Ten times a year, a model excavator's undercarriage needs the bridge that carries the slewing upper body across to both tracks. Measured from the slew axis and the bridge's flat underside, the brass track frames offer tops 15 mm lower from |y| 89 to 117, flat from 92 to 114 between rounded edges, and 3 mm brass webs stand beneath it at x ±61.5; on top sits a brass bearing seat of 108 mm diameter, held with the bearing by eight M4 screws on an 83 mm circle, and underneath hangs a slip ring by three M2 screws on 35 mm, whose 12.5 mm sleeve passes up through the middle. It works as the upper flange of a box against 21 N m, its force being 580 N, and should show four separate legs as full-size machines do.

The part has to be flat under the bearing seat and 15 mm lower at the tracks, so it is one brass sheet with four bends. Separate legs would put solder joints across the load path.

The flat runs to |y| 61, clear of the seat's 54 mm radius. From there the sheet slopes to |y| 88 and ends in flanges that reach 17 mm over the frames, 14 mm of it on their flat tops for solder.

A gap 66 mm wide on each side leaves two legs of 32 mm. At 2 mm thick they give 128 mm² a side, so 580 N makes 4.5 MPa. The same thickness holds five turns of M2 thread for the slip ring, which needs no nuts. The middle hole is 14 mm, 0.75 mm clear of the sleeve all round. The blank is laser-cut and bent on a brake, then tapped in a jig.

The part in build123d (millimetres):

```python
"""Centre top. z is measured from the ground, 72 mm below the bridge's flat underside; the slew axis is x = y = 0."""

import math
from build123d import *

PLATE = 2  # thickness of the sheet
CLEAR = {1.6: 1.8, 2: 2.4, 2.5: 2.9, 3: 3.4, 4: 4.5}  # ISO 273 medium
FRAME_TOP = 57
CENTRE_X = 65
CENTRE_TOP = 74
LEG_IN = 33  # half the gap between two legs
CENTRE_ARCH = [(-106, FRAME_TOP), (-88, FRAME_TOP), (-61, CENTRE_TOP - PLATE), (61, CENTRE_TOP - PLATE), (88, FRAME_TOP), (106, FRAME_TOP)]
SLEW_OUTER = 83
SLEW_HOLES = 8
SLIP_CIRCLE = 35
ROTOR_SLEEVE = (7.5, 12.5, 5)  # the slip ring's rubber sleeve: bore, outside, length
UP = (0, 0, 1)
DOWN = (0, 0, -1)
AHEAD = (1, 0, 0)
FROM_FACE = (Align.CENTER, Align.CENTER, Align.MIN)
SIDES = (-1, 1)


def polar(r, angle, centre=(0, 0)):
    return (centre[0] + r * math.cos(math.radians(angle)), centre[1] + r * math.sin(math.radians(angle)))


def heading(a, b):
    return math.degrees(math.atan2(b[1] - a[1], b[0] - a[0]))


def outline(corners):
    """The face within these corners."""
    ends = []
    for before, corner, after in zip(corners[-1:] + corners[:-1], corners, corners[1:] + corners[:1]):
        at = Vector(*corner[:2])
        back, on = (Vector(*before[:2]) - at).normalized(), (Vector(*after[:2]) - at).normalized()
        half, r = math.radians(back.get_angle(on)) / 2, corner[2] if len(corner) > 2 else 0
        ends.append((at + back * r / math.tan(half), at + (back + on).normalized() * (r / math.sin(half) - r), at + on * r / math.tan(half))
                    if r else (at,))
    edges = []
    for this, following in zip(ends, ends[1:] + ends[:1]):
        edges += [Edge.make_three_point_arc(*this)] if len(this) == 3 else []
        edges.append(Edge.make_line(this[-1], following[0]))
    face = Face(Wire(edges))
    return face if face.normal_at().Z > 0 else -face


def beside(line, by):
    """The line moved to its left."""
    ways = [heading(a, b) for a, b in zip(line, line[1:])]
    turns = [(b - a + 180) % 360 - 180 for a, b in zip(ways[:1] + ways, ways + ways[-1:])]
    return [polar(by / math.cos(math.radians(turn / 2)), way + turn / 2 + 90, p) for p, way, turn in zip(line, ways[:1] + ways, turns)], turns


def strip(line, t, radii=None):
    """Edge view of a bent sheet that lies to the left of the line (t < 0: to its right); radii are inside the bends."""
    other, turns = beside(line, t)
    inner = [0, *(radii or [abs(t)] * (len(line) - 2)), 0]
    near = [(*p, r and r + abs(t) * (turn * t > 0)) for p, r, turn in zip(line, inner, turns)]
    far = [(*p, r and r + abs(t) * (turn * t < 0)) for p, r, turn in zip(other, inner, turns)]
    return outline(near + far[::-1])


def box(x0, x1, y0, y1, r=0):
    return outline([(x0, y0, r), (x1, y0, r), (x1, y1, r), (x0, y1, r)])


def aim(at, way, x=None):
    """A place whose z points this way."""
    return Location(Plane(at, x_dir=x or (AHEAD if abs(way[0]) < 1e-6 else UP), z_dir=way))


def drill(d, depth, way, *points):
    with Locations(*[aim(p, way) for p in points]):
        Cylinder(d / 2, depth, align=FROM_FACE, mode=Mode.SUBTRACT)


def circle_of(d, count, start=0, z=None):
    return [polar(d / 2, start + 360 * k / count) + (() if z is None else (z,)) for k in range(count)]


with BuildPart() as top:
    with BuildSketch(Plane.YZ):
        add(strip(CENTRE_ARCH, PLATE))
    extrude(amount=CENTRE_X, both=True)
    for s in SIDES:  # the gap between two legs
        with BuildSketch(Plane(Location((0, s * CENTRE_ARCH[3][0], CENTRE_ARCH[3][1]), (s * heading(*CENTRE_ARCH[3:5]), 0, 0)))):
            add(box(-LEG_IN, LEG_IN, s * 12.5, s * 70, 5))
        extrude(amount=15, both=True, mode=Mode.SUBTRACT)
    drill(ROTOR_SLEEVE[1] + 1.5, PLATE, DOWN, (0, 0, CENTRE_TOP))
    drill(CLEAR[4], PLATE, DOWN, *circle_of(SLEW_OUTER, SLEW_HOLES, 0, CENTRE_TOP))
    drill(2, PLATE, DOWN, *circle_of(SLIP_CIRCLE, 3, 0, CENTRE_TOP))

result = top.part
```
